Please design the wheel that takes a servo motor's pinion in a closed, oil-filled gear case.

The pinion has 14 teeth of module 1.5, 20°, profile shift +0.3, and lies from z = 15 to 35 mm. The wheel's axis is 72.75 mm from it. The wheel goes on a hardened shaft with a ground 28.05 mm seat and an 8 mm wide key standing 3 mm proud, and comes to rest against a shoulder at z = 34. Another shaft runs 102 mm from the wheel's axis, with teeth 53 mm across.

It passes on 94 Nm at peak in both directions, at up to 720 rpm. 3,000 a year.

The centre distance settles the count: 2 × 72.75 / 1.5 = 97 teeth, less the pinion's 14, leaves 83. A shift of −0.3 matches the pinion's +0.3. The tips then measure 126.6 mm and pass the neighbouring shaft's teeth with about 12 mm to spare.

The wheel is 18 mm wide, from z = 16 to 34. The pinion overlaps it by 1 mm at each side, so small errors along the shafts don't shorten the contact.

It is pressed on with 0.05 mm. At some 180 MPa of pressure and a friction of 0.12 a whole bore would hold π/2 × 28² × 17 × 180 × 0.12 = 450 Nm. The keyway takes 8 of the 88 mm round it, which leaves about 410 Nm, well over 94, and the key is there in reserve.

A plain disc of 16MnCr5 stays flat in case-hardening. It is turned, broached and hobbed first; the bore is ground afterwards.

The model, in CadQuery:

```python
"""First wheel."""

import math
import cadquery as cq


def polar(r, angle):
    return (r * math.cos(math.radians(angle)), r * math.sin(math.radians(angle)))


MODULE, TEETH, SHIFT, BACKLASH = 1.5, 83, -0.3, 0.06
START, END, BORE = 16, 34, 28
KEY_W = 8
KEYWAY = 3.3
CHAMFER = 0.6

TIP_R = MODULE * (TEETH / 2 + 1 + SHIFT)


def teeth():
    """Involute outline, 20 degrees, with a tooth on +x."""
    alpha, pitch_r = math.radians(20), MODULE * TEETH / 2
    base_r, root_r = pitch_r * math.cos(alpha), TIP_R - 2.25 * MODULE
    involute = lambda a: math.tan(a) - a
    at_base = (MODULE * (math.pi / 2 + 2 * SHIFT * math.tan(alpha)) - BACKLASH) / (2 * pitch_r) + involute(alpha)
    half = lambda r: math.degrees(at_base - involute(math.acos(base_r / r)))
    mid_r, step = (root_r + TIP_R) / 2, 360 / TEETH
    outline = cq.Workplane("XY", origin=(0, 0, START)).moveTo(*polar(root_r, -half(root_r)))
    for k in range(TEETH):
        at = lambda r, side: polar(r, k * step + side * half(r))
        outline = (
            outline.threePointArc(at(mid_r, -1), at(TIP_R, -1))
            .threePointArc(at(TIP_R, 0), at(TIP_R, 1))
            .threePointArc(at(mid_r, 1), at(root_r, 1))
            .threePointArc(polar(root_r, (k + 0.5) * step), polar(root_r, (k + 1) * step - half(root_r)))
        )
    return outline.close()


keyway = (
    cq.Workplane("XY", origin=(0, 0, START))
    .box(BORE / 2 + KEYWAY, KEY_W, END - START, centered=(False, True, False))
)

wheel = (
    teeth()
    .moveTo(0, 0)
    .circle(BORE / 2)
    .extrude(END - START)
    # the rims of the bore are the only edges centred on the axis
    .edges(cq.selectors.BoxSelector((-1, -1, START - 1), (1, 1, END + 1)))
    .chamfer(CHAMFER)
    .cut(keyway)
)

result = wheel
```
